The left hand of a humanoid robot is built on this piece. Datum: the wrist's axis, x toward the thumb; the palm faces −y, fingers point to −z.

- Wrist servo: horn face at x 19, four M2 threads on a 14 mm circle, screws with 3 mm shoulders 4 long, peak 4 N m. Opposite, a 5 mm pin enters a wall that ends at x −21.
- Four finger units, 13 wide and 69 long from the knuckle up, with knuckles at x 29, 6.5, −16, −37 and z −101, −105, −102, −99, splayed 4.5, 1, −3.5, −10° toward the thumb. Each has a screw lug 71 above its knuckle.
- Thumb: swings on a 3 mm axle along z at x 24, y −18, between z −54 and −26. Its servo, 8 × 22 × 14, lies below.
- Rear cover at y 10.
- Cables: one of 3.5 mm comes from the wrist over the rear of the top wall, near x 0. Four leads of 1.2 mm come from the thumb through the side wall at y 5.5, z −35, and two more from the servo of its swing.
- The hand carries 0.5 kg and catches 11 N.
- 5 a year.

Five units at five angles have to find their places in a thin tray, which is easy to print and awkward to mill. I sinter it in PA12 and ream the holes for the pins and the horn's screws.

The tray's floor is 2.5 mm thick. Each finger unit drops into its own slot in the end wall, 13.2 wide, and a small screw holds its lug on a boss.

Two lugs reach up to the wrist. The one on the servo is 6 thick, with 4 under the screw heads. Each screw takes 4 / (4 × 0.007) = 143 N, or 12 MPa on 3 × 4 mm. The other lug grips the pin, so that the servo's shaft isn't bent by the load.

The thumb's servo lies in a pocket in the ball of the thumb. The ball's corner is rounded to a radius of 4, which leaves 1.4 mm of wall at the pocket's corner at x 7, z −68. A radius of 8 would leave only 0.3 mm, which is too thin to sinter. A third lug, 5 thick, supports the upper end of the axle, since the servo's shaft alone would carry the grip sideways.

Four bosses take the rear cover. A notch and a hole let the cables in; the leads of the servo in the ball of the thumb come through its pocket, which is open to the tray.

The model, in CadQuery:

```python
"""Palm."""

import math
import cadquery as cq

PILOT = {2.2: 1.7, 2.9: 2.3, 3.5: 2.8, 4.2: 3.3}  # for thread-forming screws in nylon
TIGHT = {d: round(d - 0.03, 2) for d in (2, 3, 4, 5, 6, 10)}  # reamed, for a pressed pin or axle
RUNNING = {2: 2.03, 3: 3.03, 4: 4.03, 5: 5.1}  # reamed or drilled in nylon, for a pin to turn or slide in
FITTED = {3: 3.02, 4: 4.02}  # reamed, for the shoulder of a screw that carries a horn's torque
SHOULDER_SCREWS = {3: (4, 2), 4: (5, 3)}
THUMB_AXLE = (3, 30, 2, 3)  # a shoulder screw: across and long, its thread and the length of this
SERVO_DEEP = 32
HORN_HOLES = (7, 45, 360, 4)  # radius, first angle, sweep, count
HORN = 3
HORN_FLANGE = SHOULDER_SCREWS[3][0]
WRIST_FACE = SERVO_DEEP / 2
WRIST_WALL = 5
PALM_EDGE = [(-29, -19), (33, -19, 3), (39, -55, 40), (41, -97), (-48, -97), (-48, -42, 14), (-31, -27, 6)]
PALM_ROOM = [(-27, -23), (30, -23, 3), (36, -56, 40), (37, -87), (-45, -87), (-45, -44, 12), (-28, -29, 6)]
PALM_FRONT, PALM_FLOOR, PALM_BACK = -12.5, -10, 10
HAND_SCREWS = [(-17, -25), (27, -24.5), (17, -88), (-25, -88)]
FINGERS = {"index": (29, -101, 4.5), "middle": (6.5, -105, 1), "ring": (-16, -102, -3.5), "little": (-37, -99, -10)}  # x, z, splay
FINGER_R = 8
ROD_CASE = (12, 52)
SPRING_FITTED = 15
BASE_END = ROD_CASE[1] + SPRING_FITTED + 1.6
BASE_SCREW = BASE_END + 2.6
THUMB_AXIS = (24, -18, -38)
SADDLE = (-15.6, 11.6)
THUMB_LEAD, THUMB_PORT = (15.3, -66.5), (5.5, -35)  # where the thumb servos' leads enter the palm
MICRO_ARM = (2, 9, 2.1)


def outline(work, corners):
    """A sketch through corners (a, b), or (a, b, radius) where they are rounded; the first is sharp."""
    spots = [cq.Vector(c[0], c[1]) for c in corners]
    work = work.moveTo(*corners[0])
    for k, corner in enumerate(corners[1:], 1):
        if len(corner) < 3:
            work = work.lineTo(*corner)
            continue
        here, radius = spots[k], corner[2]
        back = (spots[k - 1] - here).normalized()
        on = (spots[(k + 1) % len(spots)] - here).normalized()
        half = back.getAngle(on) / 2
        start = here + back * (radius / math.tan(half))
        middle = here + (back + on).normalized() * (radius / math.sin(half) - radius)
        end = here + on * (radius / math.tan(half))
        work = work.lineTo(start.x, start.y).threePointArc((middle.x, middle.y), (end.x, end.y))
    return work.close()


def block(x, y, z):
    return (
        cq.Workplane("XY")
        .box(x[1] - x[0], y[1] - y[0], z[1] - z[0], centered=False)
        .translate((x[0], y[0], z[0]))
    )


def across_y(y):
    return cq.Workplane("XZ", origin=(0, y, 0))  # extrudes towards the front, -y


def across_x(x):
    return cq.Workplane("YZ", origin=(x, 0, 0))


THUMB_BOLT = MICRO_ARM[2] + THUMB_AXLE[1]  # the thumb's axle: it is screwed into the swing servo's shaft, passes the whole saddle and runs in the palm's lug


def make_palm():
    x, y, z = THUMB_AXIS
    low, high = z + SADDLE[0] - 0.4, z + SADDLE[1] + 0.4
    lug = [(-12.5, -20), (10, -20), (11, 11, 10.5), (-11, 11, 10.5)]

    palm = outline(across_y(PALM_BACK), PALM_EDGE).extrude(PALM_BACK - PALM_FRONT)

    # ball of the thumb; a rounder corner would thin the wall of the servo's pocket
    ball = [(3, low), (34, low), (35, -69.5, 1), (3, -69.5, 4)]
    palm = palm.union(outline(across_y(PALM_FRONT), ball).extrude(PALM_FRONT + 24))
    cushion = [(8, -19), (31, -19), (35, -60), (35, -82), (0, -76, 34), (0, -19)]
    palm = palm.union(outline(across_y(PALM_FRONT), cushion).extrude(1.2))
    heel = [(-29, -20), (-16, -20), (-17, -62, 40), (-46, -82), (-46, -43, 12)]
    palm = palm.union(outline(across_y(PALM_FRONT), heel).extrude(1.2))
    palm = palm.cut(block((x - 7, x + 7), (PALM_FRONT - 2, PALM_FRONT), (low, high)))
    palm = palm.cut(block((x, 45), (PALM_FRONT - 2, PALM_FRONT), (low, high)))

    # the thumb's lug, stretched round two discs
    root = PALM_FRONT + 2
    tip_r, root_r = 5.5, 7
    lean = (tip_r - root_r) / (root - y)
    side = math.sqrt(1 - lean**2)
    thumb_lug = (
        cq.Workplane("XY", origin=(0, 0, high))
        .moveTo(x - tip_r * side, y + tip_r * lean)
        .threePointArc((x, y - tip_r), (x + tip_r * side, y + tip_r * lean))
        .lineTo(x + root_r * side, root + root_r * lean)
        .threePointArc((x, root + root_r), (x - root_r * side, root + root_r * lean))
        .close()
        .extrude(5)
    )
    palm = palm.union(thumb_lug)

    palm = palm.cut(outline(across_y(PALM_BACK), PALM_ROOM).extrude(PALM_BACK - PALM_FLOOR))
    palm = palm.union(across_y(PALM_BACK).pushPoints(HAND_SCREWS).circle(3).extrude(PALM_BACK - PALM_FLOOR))
    palm = palm.cut(across_y(PALM_BACK).pushPoints(HAND_SCREWS).circle(PILOT[2.2] / 2).extrude(6))

    # wrist
    palm = palm.union(outline(across_x(WRIST_FACE + HORN), lug).extrude(6))
    palm = palm.union(outline(across_x(-WRIST_FACE - WRIST_WALL - 5.5), lug).extrude(5))
    palm = palm.cut(across_x(-30).circle(TIGHT[5] / 2).extrude(30))
    palm = palm.cut(across_x(0).polarArray(*HORN_HOLES).circle(FITTED[3] / 2).extrude(30))
    flange = WRIST_FACE + HORN + HORN_FLANGE
    palm = palm.cut(across_x(flange).polarArray(*HORN_HOLES).circle(5.4 / 2).extrude(30 - flange))

    palm = palm.cut(cq.Workplane("XY", origin=THUMB_AXIS).circle(RUNNING[3] / 2).extrude(20))
    palm = palm.cut(block((-3.5, 3.5), (5, 11), (-26, -18)))  # for the cable
    palm = palm.cut(across_y(-9).pushPoints([THUMB_LEAD]).circle(1.5).extrude(6))
    palm = palm.cut(across_x(28).pushPoints([THUMB_PORT]).circle(4.5 / 2).extrude(12))

    # swing servo
    swing_servo = cq.Location(cq.Plane(origin=(x, y, low), xDir=(0, 1, 0), normal=(0, 0, 1)))
    case = block((-4.05, 9), (-5.05, 17.05), (-14.05, 0.1))
    arm = block((-2.4, 9), (-MICRO_ARM[1] - 0.4, 2.4), (0, MICRO_ARM[2] + 0.4))
    palm = palm.cut(case.val().moved(swing_servo)).cut(arm.val().moved(swing_servo))
    palm = palm.cut(cq.Workplane("XY", origin=(x, y, low + THUMB_BOLT - 0.2)).circle(2.8).extrude(2.2))

    # fingers
    knuckle = block((-13, 13), (-20, 20), (-20, FINGER_R + 0.5))
    base = block((-6.6, 6.6), (PALM_FLOOR, 20), (0, BASE_END + 0.2))
    post = across_y(-6).center(0, BASE_SCREW).circle(2.5).extrude(-6 - PALM_FLOOR)
    pilot = across_y(-6).center(0, BASE_SCREW).circle(PILOT[2.2] / 2).extrude(5.2)
    for finger_x, finger_z, splay in FINGERS.values():
        place = cq.Location((finger_x, 0, finger_z), (0, 1, 0), -splay)
        palm = (
            palm.cut(knuckle.val().moved(place))
            .cut(base.val().moved(place))
            .union(post.val().moved(place))
            .cut(pilot.val().moved(place))
        )
    return palm


result = make_palm()
```
